Electrical screen round the sensitive part of a sensor's circuit board. Measure rearwards from two small shoulders on the board's edges, where the screen stops.
- Board: 22 mm wide and 1 mm thick, on the axis of a round plastic housing. The screen slides on from the rear, over the edges.
- Cover at least the first 12 mm.
- The housing's bore is 24.6 mm at the shoulders and widens rearwards. Resin has to flow round the screen.
- It connects to a 0 V copper area on the board's back, which must be reachable with a soldering iron once the screen is on.
- A coil at 205 kHz sits in front on the same axis; the screen must not form a closed turn round that axis.
- No mechanical load. 50,000 a year.

Copper foil 0.1 mm thick solders easily and takes little of the narrow space, so the screen is blanked flat, its tab is bent, and the rest is rolled into a sleeve.

The sleeve is 22.3 mm inside, 0.15 mm a side over the board's edges, and 14 mm long. Outside it measures 22.5 mm, which leaves about 1 mm all round for resin at the narrow end of the bore.

It wraps only 350°. The open seam, about 2 mm wide and 0.9 mm beside the tab, keeps it from being a shorted turn in the coil's field. At one side of the seam the foil turns in as a 5 mm wide tab and lies flat on the board's back. Half the tab's width stands out behind the sleeve, where the iron reaches it. This one joint gives the 0 V connection and keeps the sleeve from sliding back.

CAD program (OpenSCAD, mm):

```openscad
// Shield. z = 0 is the sleeve's rear edge and +z points forwards; the board's shoulders are at z = SHIELD_L.

$fn = 180;

BOARD_W = 22;
BOARD_T = 1;
SHIELD_L = 14;
SHIELD_T = 0.1;
SHIELD_PLAY = 0.15;
SHIELD_START = 8;
SHIELD_WRAP = 350;
TAB_W = 5;
TAB_FROM = 7.5;
TAB_R = 0.3;
SHIELD_D = BOARD_W + 2 * SHIELD_PLAY;

ARC_STEPS = 24;
eps = 0.01;

function polar(r, a) = r * [cos(a), sin(a)];

// Middle line of the shield's tab: its tip on the board's back, its corner, and where the wrap begins.
function tab_path() =
    let (
        start = polar((SHIELD_D + SHIELD_T) / 2, SHIELD_START),
        y = (BOARD_T + SHIELD_T) / 2
    )
    [[TAB_FROM, y], [start.x + (start.y - y) * tan(SHIELD_START), y], start];

// One side of the tab, d outwards from its middle line, with its corner rounded.
// It runs on into the wrap by eps.
function tab_side(d) =
    let (
        path = tab_path(),
        r = TAB_R + SHIELD_T / 2,
        turn = 90 + SHIELD_START,
        centre = path[1] + [-r * tan(turn / 2), r]
    )
    [
        path[0] - [0, d],
        for (i = [0:ARC_STEPS]) centre + polar(r + d, -90 + turn * i / ARC_STEPS),
        path[2] + polar(d, SHIELD_START) + polar(eps, SHIELD_START + 90)
    ];

function reversed(points) = [for (i = [len(points) - 1:-1:0]) points[i]];

module sleeve() {
    rotate([0, 0, SHIELD_START])
        rotate_extrude(angle = SHIELD_WRAP)
            translate([SHIELD_D / 2, 0])
                square([SHIELD_T, SHIELD_L]);
}

module tab() {
    linear_extrude(height = TAB_W, center = true)
        polygon(concat(tab_side(SHIELD_T / 2), reversed(tab_side(-SHIELD_T / 2))));
}

union() {
    sleeve();
    // Half of the tab stands out behind the sleeve, where the iron reaches it.
    tab();
}
```
